Each truck of a rail-mounted gantry finds its home and end positions by an inductive switch that passes over steel cams beside the rail. This part carries the switch. 24 a year.

Datum: x = 0 on the truck's outer side plate, outward positive; z = 0 at the rail's top; y = 0 at the switch.

- The side plate's lower edge is at z = 45. It has two M6 threads at y = ±15, z = 75.
- The cam's top is at z = −55, centred on x = 19 and 8 mm wide.
- Switch: M12 × 1 barrel with one lock nut, pointing down, 27 mm below its mounting face. Range 4 mm.
- The gap must be adjustable from above.
- Spatter, dust and shaking.

The switch has to sit far below the plate that carries it, so the bracket is an L that hangs down: an upright from z = 87 to −28, and a foot that reaches 36 mm outward.

The foot's upper face is at z = −25. A 27 mm barrel then ends 3 mm above the cam. That is too near the limit: the 4 mm range is rated on a steel target 12 mm square, only 0.81 × 4 = 3.2 mm of it is assured, and the 8 mm cam takes some of that. So the barrel is screwed one turn further down when it is set, which leaves a gap of 2 mm. The hole at x = 19 is tapped M12 × 1, so the barrel itself is the adjuster and its nut locks it from above. The nut's corners stay clear of the bend.

I use 3 mm S235, 52 mm wide, to keep the hanging leg steady when the truck shakes. Two 6.6 mm holes take the M6 screws. It is laser-cut, tapped, bent once and zinc-plated.

CAD program (OpenSCAD, mm):

```openscad
// Sensor bracket. Carries a truck's home and limit sensor over the cams

$fn = 96;

CAM_U = 144;
TRUCK_W = 250;
CHEEK_OUT = TRUCK_W / 2;
ROD_Z = 75;
SENSOR_Z = -25;
SENSOR_SCREWS = [-15, 15];

t = 3;
width = 52;
top = ROD_Z + 12;
reach = 36;
inside_r = 1.25 * t;
outside_r = inside_r + t;
eps = 0.01;

function arc(r, from, to) =
    let (step = sign(to - from) * 360 / $fn)
    [for (a = [from : step : to]) [outside_r + r * cos(a), SENSOR_Z + inside_r + r * sin(a)]];

// The section of a sheet bent to an inside radius of 1.25 t.
module folded() {
    polygon(concat(
        [[t, top], [0, top]],
        arc(outside_r, 180, 270),
        [[reach, SENSOR_Z - t], [reach, SENSOR_Z]],
        arc(inside_r, 270, 180)
    ));
}

difference() {
    rotate([90, 0, 0])
        linear_extrude(width, center = true)
            folded();

    for (y = SENSOR_SCREWS)
        translate([-eps, y, ROD_Z])
            rotate([0, 90, 0])
                cylinder(d = 6.6, h = t + 2 * eps);

    translate([CAM_U - CHEEK_OUT, 0, SENSOR_Z - t - eps])
        cylinder(d = 12, h = t + 2 * eps);
}
```
